- One of two uprights that carry an electronics cabinet on the front of a field robot.
- Datum: machine's middle (x, left negative), the front face of the body frame (y = 0, forward negative), the soil (z).
- Joined to the body frame at z 1,240 to 1,320 and from z 2,572 to the roof ridge at 2,652. It starts at z 720.
- A sheet wall lies across the fronts of both posts at y −60. Its edge is at x −690. Screw heads behind it reach x −637.
- A front guard needs M6 fixings in the rear face at x −670, z 750 and 900.
- A corner cover needs M6 fixings in the outboard face at y −30, z 806.5 and 1,146.5.
- Load: half of 200 kg, centred 280 mm ahead of the wall, with threefold jolts.
- 20 a year; rain and dust.

The cabinet tries to tip forward. The post's middle lies 30 mm behind the wall, so the lever is 0.31 m: 100 kg × 9.81 × 0.31 m × 3 is 0.91 kN m. The room is deeper than it is wide, which suits that load. I stand a 40 × 60 × 3 mm box section with its 60 mm side fore and aft. Its modulus is about 8.5 cm³, so even the whole moment at one section gives 107 MPa, well inside S235.

The tube is sawn to 1,932 mm, from the cabinet's underside to the ridge, and welded to the frame at both heights. Its inboard face lies at x −650, clear of the screw heads.

A 3 mm wall holds only three turns of an M6 thread. The four fixings are therefore 9 mm holes for rivet nuts, two in the rear face and two in the outboard face. They are drilled once the frame is welded, so that they follow the real position of guard and cover.

The model, in build123d:

```python
"""Left cabinet post. x and y count from the tube's middle, which stands at the brief's x -670, y -30; z counts from the soil."""

import math
from build123d import *

DRILL_POINT = 0.3  # length of a 118 degree point, in diameters
RIVET_HOLE = 9
WHEELBASE = 3060
BEAM = 160
BEAM_Z = 1160
RAIL = 80
FRONT_TUBE, REAR_TUBE = 40, 100
CHASSIS_TOP = BEAM_Z + BEAM
SILL_Z = BEAM_Z + RAIL
DECK_END = (WHEELBASE + BEAM) / 2
BODY_FRONT, BODY_REAR = -DECK_END - FRONT_TUBE, DECK_END + REAR_TUBE
BODY_MID = (BODY_FRONT + BODY_REAR) / 2
LEAN, WALL_X, WALL_Z = 3.5, 1100, CHASSIS_TOP + 3.3
TUBE_W, TUBE_H, TUBE_WALL = 60, 40, 3
POST_L = 1215
WALL_H = POST_L + 2 * TUBE_H
SIDE = Plane((WALL_X, BODY_MID, WALL_Z), x_dir=(0, 1, 0), z_dir=(math.cos(math.radians(LEAN)), 0, math.sin(math.radians(LEAN))))
BOW_END = SIDE.from_local_coords((0, WALL_H - TUBE_H / 2, -TUBE_W))
RIDGE_Z = BOW_END.Z + 1.5 * TUBE_H
CABINET_Z = 720
COVER_Z = 716
COVER_T = 3
COVER_SCREWS_Z = (-170, 170)
GUARD_SCREWS_Z = (750, 900)
DOWN = (Align.CENTER, Align.CENTER, Align.MAX)


def top(z):
    """A face that looks up."""
    return Plane.XY.offset(z)


def drill(face, spots, d, depth, point=False):
    with Locations(face), Locations(*spots):
        Cylinder(d / 2, depth, align=DOWN, mode=Mode.SUBTRACT)
        if point:
            with Locations((0, 0, -depth)):
                Cone(0, d / 2, DRILL_POINT * d, align=DOWN, mode=Mode.SUBTRACT)


def box_tube(section, w, h, wall, length):
    """Cold-formed hollow section, EN 10219, about its middle."""
    with BuildSketch(section) as profile:
        RectangleRounded(w, h, 2 * wall)
        RectangleRounded(w - 2 * wall, h - 2 * wall, wall, mode=Mode.SUBTRACT)
    extrude(profile.sketch, length / 2, both=True)


COVER_MID = (COVER_Z + SILL_Z - COVER_T) / 2
side = -1

with BuildPart() as post:
    box_tube(top((CABINET_Z + RIDGE_Z) / 2), TUBE_H, TUBE_W, TUBE_WALL, RIDGE_Z - CABINET_Z)
    drill(Plane.ZX.offset(TUBE_W / 2), [(z, 0) for z in GUARD_SCREWS_Z], RIVET_HOLE, TUBE_WALL)
    drill(Plane((side * TUBE_H / 2, 0, COVER_MID), x_dir=(0, 0, 1), z_dir=(side, 0, 0)), [(z, 0) for z in COVER_SCREWS_Z], RIVET_HOLE, TUBE_WALL)

result = post.part
```
